Electricians bolt brackets and hanger rods to strut channel. This part lies loose behind the channel's two inturned lips and gives the bolt its thread.

- Channels, measured from the slot's centreline: lip edges at ±11.1 mm; inside walls at ±16.4 mm in one channel and ±18.15 mm in the other. One part serves both and enters from an open end.
- Lying flat, it must rest on both lips even when pushed against a wall.
- It must stop itself turning as the bolt is driven.
- Bolt or rod: 3/8-16 UNC-2A, grade 2, square to the lips, started by hand from either side and able to pass right through.
- Load: 13.5 kN of bolt tension from tightening, reacted by the lips, without yielding. The later working pull is 4.45 kN.
- Mass: 65 g at most.
- Dry or damp rooms indoors.
- 500,000 a year.

A 31.75 mm square enters the 32.8 mm channel with 1.05 mm of play. Against one wall of the wider channel it still covers the far lip by 2.5 mm. With 1 mm corner radii it measures 44.1 mm across corners, so it jams before it can spin.

At 7.94 mm thick, the section beside the hole is 22.2 × 7.94² / 6 = 233 mm³. A moment of 6.75 kN × 10.8 mm = 73 N m gives an average 310 MPa: S235 would yield, S355 at most locally at the hole's edge. A 3/8 in plate would exceed 65 g.

The through thread has a 10.3 mm, 90 degree countersink on both flat faces, so either side leads the bolt in. Between them 3.5 full turns remain.

At this volume it is pierced, coined and parted from strip in a progressive die, then tapped. Tumbling leaves edges rounded by 0.4 to 0.5 mm, and zinc plating resists indoor damp.

CAD program (build123d, mm):

```python
"""Nut."""

from build123d import *

WIDTH = 1.25 * IN  # slides but cannot turn in 41.3 strut (MFMA-4) or 1-1/2 in channel; spans the 22.2 mouth
THICKNESS = 5 / 16 * IN  # leaves three and a half full turns between the countersinks
CORNER_R = 1.0
FRONT_EDGE_R = 0.5  # rolled strip edge and punch rollover, no larger than tumbling leaves
BACK_EDGE_R = 0.4  # burr side, tumbled
THREAD_D = 3 / 8 * IN  # 3/8-16 UNC-2B to ASME B1.1, for the bolt or hanger rod
COUNTERSINK_D = 10.3  # leads the bolt in; runs 1.15 deep to the thread's crests
COUNTERSINK_ANGLE = 90

with BuildPart() as nut:
    with BuildSketch():
        RectangleRounded(WIDTH, WIDTH, CORNER_R)
    extrude(amount=THICKNESS)
    fillet(nut.edges().group_by(Axis.Z)[-1], FRONT_EDGE_R)
    fillet(nut.edges().group_by(Axis.Z)[0], BACK_EDGE_R)
    front = Plane.XY.offset(THICKNESS)
    back = -Plane.XY  # flat and countersunk too, so that the nut goes in either way up
    with Locations(front, back):
        CounterSinkHole(THREAD_D / 2, COUNTERSINK_D / 2, counter_sink_angle=COUNTERSINK_ANGLE)

result = nut.part
```
